- A sheet-steel switch box has too little hand room beside its outermost load cable. This part closes a window in the side wall and adds that room.
- Heights count from the outside of the box's back, lengths from the middle of the box, positive toward the handle end.
- The window is 130 mm long and 80 high, centred at length -75.5 and height 155. The wall is 1.5 mm painted steel, flat around the window.
- The cable's axis runs 40 mm inside the wall at height 159. Its conductor is up to 14.6 mm across.
- The door's rim hangs outside the wall down to height 206 and must lift freely. Nothing may stand more than 38 mm off the wall.
- No load beyond knocks in handling. Indoors, dry, up to 40 °C; no opening a finger could enter.
- 1,000 a year.

The wall stands only about 33 mm from the conductor (40 - 7.3), which is tight for a hand bending stiff cable. A pan 19 mm deep outside brings that to about 52 mm, and uses half of the 38 mm allowed.

I laser-cut it from 1.5 mm DC01 and fold up four sides. At 1,000 a year a drawing tool for one shallow box wouldn't pay. The same thickness as the wall makes the two easy to weld together.

Outside it measures 141 x 90 mm, so its rim lands 5.5 mm beyond the window at the ends and 5 mm above and below. That leaves flat wall all round for stitch welds on the outside. Its top comes to height 200, 6 mm under the door's rim. The folded sides come within 0.3 mm of each other at the corners, with a 3 mm relief at the fold. Both are too narrow for a finger, so the corners need no weld. It is powder coated together with the box.

The part in FreeCAD (millimetres):

```python
"""Cable pocket.

The origin is the middle of its outer face, 19 mm off the wall's outside, at length -75.5 and height 155.
x points to the box's back, y to the handle end and z into the box.
"""

import math

import FreeCAD as App
import Part
from FreeCAD import Vector

SHEET = 1.5
PLAY = 0.2
POCKET_L = 141
POCKET_H = 90
POCKET_OUT = 19

ORIGIN = Vector(0, 0, 0)
Z_AXIS = Vector(0, 0, 1)


def strip(t, reach, y, height):
    """Section of a strip, bent up at an inside radius of t."""
    x = reach - 2 * t
    z = 2 * t
    c = math.sqrt(0.5)

    def bend(r):
        return Vector(x + r * c, y, z - r * c)

    outer_start = Vector(x, y, 0)
    outer_end = Vector(reach, y, z)
    outer_top = Vector(reach, y, height)
    inner_top = Vector(reach - t, y, height)
    inner_end = Vector(reach - t, y, z)
    inner_start = Vector(x, y, t)
    edges = [
        Part.Arc(outer_start, bend(2 * t), outer_end).toShape(),
        Part.LineSegment(outer_end, outer_top).toShape(),
        Part.LineSegment(outer_top, inner_top).toShape(),
        Part.LineSegment(inner_top, inner_end).toShape(),
        Part.Arc(inner_end, bend(t), inner_start).toShape(),
        Part.LineSegment(inner_start, outer_start).toShape(),
    ]
    return Part.Face(Part.Wire(edges))


def flange(t, way, reach, span, height):
    """A flange on a plate that lies on z = 0. Its outside stands at reach toward the angle way."""
    section = strip(t, reach, span[0], height)
    return section.extrude(Vector(0, span[1] - span[0], 0)).rotated(ORIGIN, Z_AXIS, way)


length = POCKET_H
width = POCKET_L
height = POCKET_OUT

plate = Part.makeBox(
    length - 4 * SHEET,
    width - 4 * SHEET,
    SHEET,
    Vector(2 * SHEET - length / 2, 2 * SHEET - width / 2, 0),
)

parts = []
for way, reach, side in ((0, length, width), (90, width, length), (180, length, width), (270, width, length)):
    parts.append(flange(SHEET, way, reach / 2, (2 * SHEET - side / 2, side / 2 - 2 * SHEET), height))
    wall_l = side - 2 * SHEET - 2 * PLAY
    wall = Part.makeBox(
        SHEET,
        wall_l,
        height - 2 * SHEET,
        Vector(reach / 2 - SHEET, -wall_l / 2, 2 * SHEET),
    )
    parts.append(wall.rotated(ORIGIN, Z_AXIS, way))

result = plate.multiFuse(parts).removeSplitter()
Part.show(result)
```
